A robot hand needs a disc that joins its coupling flange to its body and can rock a little when the hand is knocked. Take the middle of the disc's top face as datum. Above lies a 6 mm flange with a 14 mm bore, held by four M3 screws on a 46 mm circle, the first at 22.5°; a 14 mm plug in that bore must be supported 1.5 mm above the datum, and its leads go down through the middle. Below is a 3 mm rubber cushion. Four 4.5 mm sleeves rise 7 mm from the body on a 44 mm circle, the first at 45°, each topped by a 9 mm washer that presses an 8 mm rubber buffer, 2 mm thick, onto the disc. An M3 screw through each washer and sleeve holds them to the body; its head ends 0.55 mm below the datum, under a 6.6 mm hole in the flange into which it can rise. A ring of 61.6 mm bore surrounds it. The worst bending is 4.4 N m, indoors, and we need five a year.

The disc has to hold the flange firmly yet float on the sleeves. I make it in PA12 by powder printing, which forms the stepped holes without tooling.

It is 61 mm across, 0.3 mm clear of the ring all round, and 7 mm thick. Threaded inserts 5 mm long take the flange screws. The sleeves pass through 5.2 mm holes, with 0.35 mm play all round for rocking. Counterbores of 10 mm take washers and buffers, and leave a 2.5 mm floor, so that the sleeves squeeze the rubber by 3 + 2.5 + 2 - 7 = 0.5 mm. Bending puts about 4400 / 31 / 2 = 71 N on each of two screws, or 71 / (π x 10 x 2.5) = 0.9 MPa of shear in that floor.

A 13.5 mm spigot, 1.5 mm high, enters the flange's bore and carries the plug. Its 11 mm hole passes the leads.

CAD program (OpenSCAD, mm):

```openscad
// Base disc.

$fn = 96;

INSERT_D = 4;
LEAD_IN = 0.3;
PRINT_PLAY = 0.25;
FLANGE_PCD = 46;
PLUG_D = 14;
NECK_D = 61;
DISC_T = 7;
FLOAT_PCD = 44;
FLOAT_HOLE_D = 5.2;
FLOAT_CBORE_D = 10;
FLOAT_FLOOR = 2.5;
DISC_SPIGOT_H = 1.5;
EDGE_CHAMFER = 0.6;
eps = 0.01;

module bolt_circle(pcd, start = 45) {
    for (k = [0:3])
        rotate([0, 0, start + 90 * k])
            translate([pcd / 2, 0, 0])
                children();
}

// A hole down from the top face of the disc.
module hole(d, depth) {
    translate([0, 0, -depth])
        cylinder(d = d, h = depth + eps);
}

// The disc and its spigot, with the bore through both.
module blank() {
    r = NECK_D / 2;
    spigot_r = PLUG_D / 2 - PRINT_PLAY;
    bore_r = (PLUG_D - 3) / 2;

    rotate_extrude()
        polygon([
            [bore_r, -DISC_T],
            [r - EDGE_CHAMFER, -DISC_T],
            [r, -DISC_T + EDGE_CHAMFER],
            [r, -EDGE_CHAMFER],
            [r - EDGE_CHAMFER, 0],
            [spigot_r, 0],
            [spigot_r, DISC_SPIGOT_H - LEAD_IN],
            [spigot_r - LEAD_IN, DISC_SPIGOT_H],
            [bore_r, DISC_SPIGOT_H]
        ]);
}

difference() {
    blank();
    bolt_circle(FLANGE_PCD, 22.5)
        hole(INSERT_D, DISC_T + eps);
    bolt_circle(FLOAT_PCD) {
        hole(FLOAT_HOLE_D, DISC_T + eps);
        hole(FLOAT_CBORE_D, DISC_T - FLOAT_FLOOR);
    }
}
```
